A coolant hose of 6 mm bore and 11.5 mm outside has to be joined for good to a radiator tank, through an 8 mm hole in its 1.5 mm aluminium wall, by a connection that is brazed in the furnace with the tank. Taking the wall's outer face as datum, a fan's side stands 12.5 mm from the hole's axis and reaches 28 mm out, and inside the tank a header rim passes 5 mm from the axis. A ferrule 13.5 mm long is crimped over the hose to a bore of 11.4 mm; the joint carries 1 l/min, 2.5 bar at proof and a 20 N tug, and 10,000 are made a year.

Everything here is round, so it is turned from 6063-T6 bar in one chucking; the alloy brazes to the tank.

A 7.9 mm spigot, 2.5 mm long, passes through the wall with 0.05 mm of braze gap all round and stays clear of the header rim. The 12 mm collar gives the braze a flat face, squares the barb to the wall and stops the hose. It is 3 mm thick.

The stem is 6.8 mm across, so the 6 mm hose must stretch over it, and two ridges of 7.6 mm rise over 1 mm on the collar's side and fall over 3 mm toward the tip: easy on, hard off. Over a ridge the hose would swell to 12.4 mm; the ferrule holds it at 11.4, which squeezes its wall by about a fifth.

The 5 mm bore leaves 0.9 mm of wall in the stem and passes 1 l/min at 0.85 m/s.

The model, in OpenSCAD:

```openscad
// Barb.

$fn = 96;

PORT_D = 8;
SPIGOT_L = 2.5;
BRAZE_GAP = 0.1;
BARB_COLLAR_D = 12;
BARB_COLLAR_H = 3;
BARB_D = 6.8;
BARB_RIDGE_D = 7.6;
BARB_BORE = 5;
BARB_L = 12;
BARB_RIDGE_L = 4;
BARB_ROOT_D = 8;
BARB_ROOT_L = 2;

// The flank of a hose barb with two ridges, from its thickened root at z to its tip.
function barb_profile(z) =
    let (r = BARB_D / 2, ridge = BARB_RIDGE_D / 2)
    [
        [BARB_ROOT_D / 2, z],
        [r, z + BARB_ROOT_L],
        for (start = [z + BARB_L - 2 * BARB_RIDGE_L, z + BARB_L - BARB_RIDGE_L])
            each [[r, start], [ridge, start + 1]],
        [r, z + BARB_L]
    ];

function barb_outline() =
    let (spigot = (PORT_D - BRAZE_GAP) / 2, collar = BARB_COLLAR_D / 2)
    [
        [spigot - 0.3, -SPIGOT_L],
        [spigot, 0.3 - SPIGOT_L],
        [spigot, 0],
        [collar, 0],
        [collar, BARB_COLLAR_H - 0.5],
        [collar - 0.5, BARB_COLLAR_H],
        each barb_profile(BARB_COLLAR_H)
    ];

points = [
    [BARB_BORE / 2, -SPIGOT_L],
    each barb_outline(),
    [BARB_BORE / 2, BARB_COLLAR_H + BARB_L]
];

rotate_extrude()
    polygon(points);
```
